A mower's front axle is a steel beam that rocks on a pin, with a caster at each end. We need the plate that closes the beam above and below, 400 a year. Measured from the middle of the pin, it joins a block 65 mm long (fore and aft), 40 mm wide and 30 mm high, two arms 40 mm wide and 30 mm high that sweep forward from the block's sides, and two upright caster sleeves of 64 mm outside diameter, 90 mm ahead and 320 mm to each side.

The lower plate also carries two 30 mm square bumper guides, 245 mm to each side and from 27 to 77 mm ahead. It lands on 20 mm rubber stops 5 mm ahead and 56 mm to each side. Either wheel can push up with 2 kN, as much as 70 mm outside its sleeve's axis when it swings outward. The axle works outdoors in wet grass.

The plate has to tie block, arms and sleeves into one box and hold the two sleeves in place. I cut it flat from 3 mm S235 by laser, in one piece from sleeve to sleeve, so that its two 64.4 mm holes set the casters' spacing before welding.

The load settles the section. A wheel pushing 2 kN at 370 mm from the block's side makes 740 N·m. Over the 33 mm between the two plates' middles that is 22.4 kN in each. The plate is 52 mm wide fore and aft, about 50 mm square to the swept arm, so it sees some 150 MPa even if the arms carried nothing. That is under two thirds of the yield.

It is wider than the 40 mm arms, which leaves a ledge for the fillet welds. Round each sleeve it swells to 76 mm, for a ring of nearly 6 mm. The corners beside the block have a 40 mm radius. The plate is flat and symmetrical, so the same piece serves above and below.

CAD program (FreeCAD, mm):

```python
"""Axle plate."""

import FreeCAD as App
import Part
from FreeCAD import Vector

SIDES = (-1, 1)  # left, right
PLATE = 3
SOCKET_SLEEVE = (64, 4)
SOCKET_HOLE_D = SOCKET_SLEEVE[0] + 0.4
FRONT_CASTER = (-965, 320)
ROCKER_X = -875
ROCKER_BLOCK = (65, 40, 30)


def both_sides(half):
    """Corners on the side y > 0, followed by their mirror images."""
    return [*half, *[(x, -y) for x, y in reversed(half)]]


def make_axle_plate():
    x, y, half = FRONT_CASTER[0] - ROCKER_X, FRONT_CASTER[1], 26
    waist = ROCKER_BLOCK[1] / 2
    corners = both_sides([(half, waist), (x + half, y), (x - half, y), (-half, waist)])
    points = [Vector(*p, 0) for p in corners]
    plate = Part.Face(Part.makePolygon(points + points[:1])).extrude(Vector(0, 0, PLATE))
    plate = plate.makeFillet(40, [e for e in plate.Edges if abs(abs(e.CenterOfMass.y) - waist) < 0.01])

    centres = [Vector(x, s * y, 0) for s in SIDES]
    discs = [Part.makeCylinder((SOCKET_SLEEVE[0] + 12) / 2, PLATE, c) for c in centres]
    plate = plate.multiFuse(discs).removeSplitter()
    for c in centres:
        plate = plate.cut(Part.makeCylinder(SOCKET_HOLE_D / 2, PLATE + 2, c - Vector(0, 0, 1)))
    return plate


result = make_axle_plate()
Part.show(result)
```
